Design the right half of the collar over a toy puppy's shoulders. It hides two openings in the body around the neck. Coordinates in mm: x forward and y up from the floor under the hips, z out from the middle plane.

- Body: its middle outline passes (42, 104.5), (58, 109.5), (77, 106), (92.5, 94.5), (101, 76.5) and (107.2, 62). Its flank lies at z = 32.
- Shoulder pad: 42.5 across at (66, 73), up to z = 33.
- Head: a fixed ball of radius 48.7 about (108.8, 122, 0). Its chin lies about 1 mm inside that ball above (95.5, 71) and on forward to x = 107.
- Speaker tube: 33 across, its axis through (103.2, 50.1), pointing forward and 24° down.
- Left half: meets yours at z = 0. The body leaves room to join them at (56, 105) and (95.5, 71).

A child may lift the 430 g toy by this collar. It must not rattle or show a gap. Indoor use; 100,000 a year.

The two halves are screwed to each other through the body's openings. The screws alone do not grip the body: the halves meet at z = 0 with the skirt still 0.15 mm off it, so the collar could shift and rattle. So four dabs of soft, elastic glue under each half's skirt fill that 0.15 mm and fix the collar to the body. The screws hold the halves while the glue sets. Whoever takes the collar off must peel the glue as well. I mould this half in ABS with a 1.6 mm wall. It stands 2.8 to 6 mm off the body's middle outline and reaches about z = 34, and its skirt comes down to 0.15 mm from the body, which hides the gap. The outer edge is bevelled near the flank.

The lower edge follows the shoulder pad about 1 mm away. A spherical cut leaves 0.4 mm round the ball, but alone it would leave over 1 mm under the chin at the collar's front edge, where a gap would show from below. There two cones flatten the cut by up to 1.1 mm, so that it follows the chin 0.4 to 0.7 mm away. I ask the left half's designer for the same cut, mirrored; without it the front edges would step by about 0.9 mm where the halves meet. The cut spares the front tube, which passes 0.1 mm from the ball, but about 1.1 mm from the chin itself.

Two tubes take 2.6 × 8 screws from the right. They run 10 mm past the middle plane, so the left half's bosses can be that much shorter. Each tube ends in a 5.55 mm seat, 1 mm deep, for a 5.4 mm boss. That lines up the halves before the screws pull. Under each screw head the floor is 1.5 mm thick.

CAD program (build123d, mm):

```python
"""Yoke right."""

import math
from collections import namedtuple
from functools import cache
from itertools import accumulate
from build123d import *

RIGHT = 1
DRAFT = 1
CORE_DRAFT = 0.6
THIN_WALL = 1.6
RIB = 1.2
SEAM_GAP = 0.15
GROOVE_DEPTH = 0.4
FAR = 70  # beyond every shell
Screw = namedtuple("Screw", "d length head high pilot boss")
SHELL_SCREW = Screw(2.6, 8, 4.9, 2.2, 2, 5.4)
SPIGOT, WELL_FLOOR, WELL_REACH = 1, 1.5, 10  # a boss nests in the well opposite; deep wells reach past the seam
TORSO = [(55, 25, 2.6), (74, 25.5, 2.6), (87, 28, 2.6), (97.5, 35.5, 2.6), (104.5, 48, 2.6), (107.2, 62, 2.8), (101, 76.5, 3), (92.5, 94.5, 3),
         (77, 106, 4), (58, 109.5, 5.5), (42, 104.5, 6), (28, 101, 6), (14, 103, 4.8), (2, 105, 3.2), (-10, 102.5, 2.8), (-19.5, 94.5, 2.6),
         (-26, 84.5, 2.6), (-29, 73, 2.6), (-31, 60, 2.6), (-28, 47, 2.6), (-19, 36, 2.6), (-4, 30.5, 2.6), (12, 28, 2.6), (32, 26, 2.6)]
TORSO_HALF, COVER_HALF = 32, 34.6
FLANK = (35, 71), (0.58, 0.36)  # the flat of each flank: its middle, and its share of the outline
SHOULDER_PAD, SHOULDER_PAD_D, SHOULDER_PAD_Z = (66, 73), 42.5, 33
SADDLE = [[(-42, 69)], [(-21, 72), (-13, 82), (1, 86.5), (13, 78), (15.5, 64)], [(10, 51)], [(18, 46)],
          [(25.5, 53.5), (30.5, 62), (29, 69), (25.5, 81), (25.5, 90)], [(29, 100)], [(18, 114)], [(-42, 114)]]
YOKE = [[(39.5, 104), (41, 98.5), (43.5, 92)], [(48.5, 87), (58, 93.5), (70, 94.5), (81, 88.7), (87, 78.5)], [(87, 67.5), (94.5, 58.5)],
        [(101.5, 52.5)], [(124, 41)], [(124, 124)], [(47, 124)]]
COVER_BEVEL, COVER_BEVEL_Z = 3, 31.5  # the facets along their edges
HIP_ARCH, HIP_ARCH_D = (1, 67), 52  # only for the saddle, a cover over the hips that is not built here
SADDLE_SCREWS, YOKE_SCREWS = [(-7, 96)], [(56, 105), (95.5, 71)]
GRILLE_AT, GRILLE_TILT = (103.2, 50.1), 24
GRILLE_RIM_D = 33
CHEST_TUBE = -6.6
HEAD_CENTRE = (108.8, 122)
HEAD_R = 48.7
HEAD_TILT = 30  # the face looks this far down
CHIN = (5, 34), (46.1, 13)  # two cones follow it: the angles at which they leave the ball, and the radius and level at which they meet
TAIL_Y, TAIL_HOLE_D = 78, 21.6
TAIL_SHOULDER = -23.3
O = (0, 0)
CHEST = Plane((*GRILLE_AT, 0), (0, 0, -1), (math.cos(math.radians(GRILLE_TILT)), -math.sin(math.radians(GRILLE_TILT)), 0))
HEAD = Plane((*HEAD_CENTRE, 0), (0, 0, -1), (math.cos(math.radians(HEAD_TILT)), -math.sin(math.radians(HEAD_TILT)), 0))


def slope(angle):
    return math.tan(math.radians(angle))


def inset(points, by):
    """A closed, anticlockwise row of points, moved inward; by is one size, or one for each point."""
    out = []
    for k, p in enumerate(points):
        before, here, after = (Vector(*q[:2]) for q in (points[k - 1], p, points[(k + 1) % len(points)]))
        way = ((here - before).normalized() + (after - here).normalized()) / 2
        size = (by[k] if isinstance(by, list) else by) / max(way.length, 0.5) / way.length
        out.append((here.X - way.Y * size, here.Y + way.X * size))
    return out


def chords(points):
    return [0, *accumulate(math.dist(a[:2], b[:2]) for a, b in zip(points, [*points[1:], points[0]]))]


def contour(shape, by, level, plane=Plane.XY):
    """A closed wire. shape: the points of one smooth curve, or runs of points that meet at corners."""
    smooth = not isinstance(shape[0], list)
    flat = shape if smooth else [p for run in shape for p in run]
    points, along = [plane.from_local_coords((*p, level)) for p in inset(flat, by)], chords(flat)
    if smooth:
        return Wire([Edge.make_spline(points, periodic=True, parameters=along)])
    starts, points = [0, *accumulate(map(len, shape))], [*points, points[0]]
    return Wire([Edge.make_line(*points[a:b + 1]) if b - a == 1 else Edge.make_spline(points[a:b + 1], parameters=along[a:b + 1])
                 for a, b in zip(starts, starts[1:])])


def prism(shape, *levels, plane=Plane.XY):
    """A solid through levels of (height, inset of the outline)."""
    return Solid.make_loft([contour(shape, by, level, plane) for level, by in levels], ruled=True)


def peg(at, d, start, end, draft=CORE_DRAFT, plane=Plane.XY):
    """Round, d across at level start, and widening by its draft toward level end."""
    base = Plane(plane.from_local_coords((*at, start)), plane.x_dir * 0.8 + plane.y_dir * 0.6, plane.z_dir * (1 if end > start else -1))
    high = abs(end - start)
    return Solid.make_cone(d / 2, d / 2 + high * slope(draft), high, base) if draft else Solid.make_cylinder(d / 2, high, base)


def pilot(at, screw, start, end, plane=Plane.XY):
    return peg(at, screw.pilot + 0.1, start, end, -CORE_DRAFT, plane)


def boss(at, screw, start, end, plane=Plane.XY, deep=None, more=0.0):
    """A screw boss with its pilot hole, from its tip at level start toward the wall."""
    floor = end if deep is None else start + math.copysign(deep, end - start)
    return peg(at, screw.boss + more, start, end, plane=plane) - pilot(at, screw, start, floor, plane)


def well(at, screw, floor, end=FAR, plane=Plane.XY):
    return peg(at, screw.head + 0.3, floor, end, plane=plane)


def sleeve(at, screw, start, end=FAR, plane=Plane.XY):
    """The tube round a screw's well."""
    return peg(at, screw.head + 0.3 + 2 * RIB, start, end, plane=plane)


def screw_way(at, screw, end=0):
    """The clearance hole through the floor of a well that ends at that level, and the seat for the boss opposite."""
    return [peg(at, screw.d + 0.3, end, end + SPIGOT + WELL_FLOOR + 1.5, 0), peg(at, screw.boss + SEAM_GAP, end - 0.5, end + SPIGOT, 0)]


def handed(part, side):
    return part if side == RIGHT else part.mirror(Plane.XY)


def pillow(outline, flat, half, base=0, past=False):
    """Half of a rounded body: quarter ellipses rise from its outline to its flat. past carries it a little beyond the seam."""
    first, last, wires = math.radians(4), math.radians(86), []
    for t in map(math.radians, [*([0] if past else []), 4, 11, 20, 31, 43, 55, 67, 77, 86]):
        share, rise = math.cos(t) / math.cos(first), (math.sin(t) - math.sin(first)) / (math.sin(last) - math.sin(first))
        points = [Vector(f[0] + (p[0] - f[0]) * share, f[1] + (p[1] - f[1]) * share, base + half * rise) for p, f in zip(outline, flat)]
        wires.append(Wire([Edge.make_spline(points, periodic=True, parameters=chords(flat))]))
    return Solid.make_loft(wires)


def flat_of(outline, middle, share):
    return [(middle[0] + (p[0] - middle[0]) * share[0], middle[1] + (p[1] - middle[1]) * share[1]) for p in outline]


@cache
def torso_skin(under=0.0):
    return pillow(inset(TORSO, under), flat_of(TORSO, *FLANK), TORSO_HALF - under, past=under != 0)


@cache
def cover_skin(under=0.0):
    return pillow(inset(TORSO, [under - p[2] for p in TORSO]), flat_of(TORSO, *FLANK), COVER_HALF - under, past=under != 0)


def head_room(more):
    """The ball, flattened where the chin lies inside it; one profile, turned about the way in which the face looks."""
    def on_ball(angle):
        return (HEAD_R + more) * math.cos(math.radians(angle)), 0, (HEAD_R + more) * math.sin(math.radians(angle))

    (rear, front), (radius, level) = CHIN
    meet = (radius + more, 0, level)
    profile = Wire([Edge.make_three_point_arc(on_ball(-90), on_ball(-45), on_ball(rear)), Edge.make_line(on_ball(rear), meet),
                    Edge.make_line(meet, on_ball(front)), Edge.make_three_point_arc(on_ball(front), on_ball(60), on_ball(90)),
                    Edge.make_line(on_ball(90), on_ball(-90))])
    return HEAD.location * Solid.revolve(Face(profile), 360, Axis.Z)


DEEP_FLOOR = SPIGOT + WELL_FLOOR - WELL_REACH


def deep_wells(places):
    return [well(at, SHELL_SCREW, DEEP_FLOOR) for at in places]


def deep_sleeves(places, end):
    return [sleeve(at, SHELL_SCREW, -WELL_REACH, end) for at in places]


def tail_hole(end):
    return peg((TAIL_Y, 0), TAIL_HOLE_D, -45, end, 0, Plane.YZ)


COVERS = {"saddle": (SADDLE, SADDLE_SCREWS), "yoke": (YOKE, YOKE_SCREWS)}


@cache
def cover_blank(name):
    with BuildPart() as blank:
        add(cover_skin())
        add(prism(COVERS[name][0], (-3, 0), (COVER_BEVEL_Z, 0.4), (COVER_HALF + 0.5, 0.4 + COVER_BEVEL)), mode=Mode.INTERSECT)
        if name == "saddle":
            add(peg(HIP_ARCH, HIP_ARCH_D, TORSO_HALF / 2, FAR, DRAFT) - cover_skin(GROOVE_DEPTH), mode=Mode.SUBTRACT)
    return blank.part


@cache
def cover_outside(name, side):
    with BuildPart() as outside:
        add(cover_blank(name))
        if side == RIGHT:
            add(deep_sleeves(COVERS[name][1], 1))
            add(deep_wells(COVERS[name][1]), mode=Mode.SUBTRACT)
    return handed(outside.part, side)


def cover_gap(name):
    """What passes through a cover's edge."""
    return tail_hole(TAIL_SHOULDER) if name == "saddle" else peg(O, GRILLE_RIM_D + 0.8, CHEST_TUBE - 1, 25, 0, CHEST)


@cache
def cover_hollow(name):
    with BuildPart() as room:
        add(cover_skin(THIN_WALL))
        add(prism(COVERS[name][0], (-1, THIN_WALL), (COVER_BEVEL_Z - 1, THIN_WALL + 0.8), (COVER_HALF - 1, THIN_WALL + 0.4 + COVER_BEVEL)),
            mode=Mode.INTERSECT)
        add(torso_skin(-SEAM_GAP))  # its skirt ends this far off the torso; dabs of soft glue fill the gap
        add(cover_gap(name))
        if name == "yoke":
            add(head_room(0.4))
            add(peg(SHOULDER_PAD, SHOULDER_PAD_D + 2 * SEAM_GAP, SHOULDER_PAD_Z + SEAM_GAP, 22))
    return room.part


@cache
def cover_room(name, side):
    with BuildPart() as room:
        add(cover_hollow(name))
        if side == RIGHT:
            add(deep_sleeves(COVERS[name][1], 36), mode=Mode.SUBTRACT)
            add([way for at in COVERS[name][1] for way in screw_way(at, SHELL_SCREW, -WELL_REACH)])
        else:
            add([boss(at, SHELL_SCREW, WELL_REACH - SPIGOT, 36, deep=14) for at in COVERS[name][1]], mode=Mode.SUBTRACT)
    return handed(room.part, side)


outside = cover_outside("yoke", RIGHT)
room = cover_room("yoke", RIGHT)

with BuildPart() as piece:
    add(outside)
    add(room, mode=Mode.SUBTRACT)

result = piece.part
```
